Pilots of a small indoor quadcopter change its battery every few minutes, with one hand on the craft. This part holds the battery under the frame plate and stays on the craft during the change.

Datum: the plate's underside, at the middle of the part's seat.
- Seat: a tongue in the plate, 9 mm wide and 1 mm thick, with 9.1 mm of free length between its root and a wider head of 11 mm. The slot round it is 14.8 mm wide.
- Circuit board pins leave 1.3 mm free above the plate.
- The battery lies along the craft on pads, 1.5 mm below the plate. Sections run from 11.5 x 6.5 to 18 x 7 mm, mass up to 13 g.
- The plate's rear edge is 14 mm behind the datum. Fingers must find a grip beyond it.
- Crashes tug at the battery with up to about 40 times its weight.
- 10,000 a year.

One size must hold every cell, so the part is a stretching loop of silicone, 30 mm round inside. Round tongue and cell the path is about 39 mm for the smallest section and 51 mm for the largest, a stretch of 30% and 70%.

The section is 8 x 0.6 mm: 8 mm fits the 9.1 mm neck, and 0.6 mm passes under the board's pins. With an assumed modulus of 2 MPa, two strands at the smaller stretch pull 2 x 8 x 0.6 x 2 x 0.3 = 5.8 N. Between cell and tongue each strand leans in by 1.25 mm over a height of 2.5 mm, so 0.89 of this pull, 5.2 N, presses the cell to its pads. That is about 40 times the weight of a 13 g cell: just the tug of a hard crash, with nothing to spare.

The loop is moulded in the slack shape in which it hangs, narrow over the tongue and wider below. A core drawn out endways forms the inside.

A tab 5 mm wide runs 17 mm back from the loop's edge and ends 7 mm past the plate. Three small ribs at its end give the fingers a hold, and pulling it opens the loop for the next cell.

The model, in OpenSCAD:

```openscad
// Battery band. A slack loop. Its tab lifts it open, and the cell is pushed in from the nose.

$fn = 96;

PLATE_T = 1;
TONGUE_WIDTH = 9;
BAND_WIDTH = 8;
BAND_T = 0.6;
BAND_DROP = 1.05;
BAND_SPREAD = 13.6;
BAND_BEND = 0.3;
// the pull tab reaches past the plate's rear edge
TAB_WIDTH = 5;
TAB_LENGTH = 17;
TAB_RIBS = 3;
TAB_RIB_D = 0.8;
TAB_RIB_PITCH = 1.5;
TAB_CORNER_R = 1.5;

thick = BAND_T + BAND_BEND;
low = -BAND_DROP - BAND_T;
end = BAND_WIDTH / 2 + TAB_LENGTH;

// The band's inside, seen from the front: it hangs over the tongue and spreads under the plate, whose underside is at 0.
module band_loop() {
    edge = [TONGUE_WIDTH / 2, PLATE_T];
    bend = [BAND_SPREAD / 2, BAND_BEND - BAND_DROP];
    hull() {
        polygon([edge, [-edge.x, edge.y], [-bend.x, bend.y], bend]);
        for (side = [-1, 1])
            translate([side * bend.x, bend.y])
                circle(r = BAND_BEND);
    }
}

module tab_outline() {
    hull() {
        translate([-TAB_WIDTH / 2, BAND_WIDTH / 2])
            square([TAB_WIDTH, TAB_LENGTH - TAB_CORNER_R]);
        for (side = [-1, 1])
            translate([side * (TAB_WIDTH / 2 - TAB_CORNER_R), end - TAB_CORNER_R])
                circle(r = TAB_CORNER_R);
    }
}

union() {
    rotate([90, 0, 0])
        linear_extrude(height = BAND_WIDTH, center = true)
            difference() {
                offset(r = BAND_T) band_loop();
                band_loop();
            }

    translate([0, 0, low])
        linear_extrude(height = thick)
            tab_outline();

    for (k = [0 : TAB_RIBS - 1])
        translate([0, end - TAB_RIB_PITCH * (k + 1), low + thick])
            rotate([0, 90, 0])
                cylinder(d = TAB_RIB_D, h = TAB_WIDTH - 1, center = true);
}
```
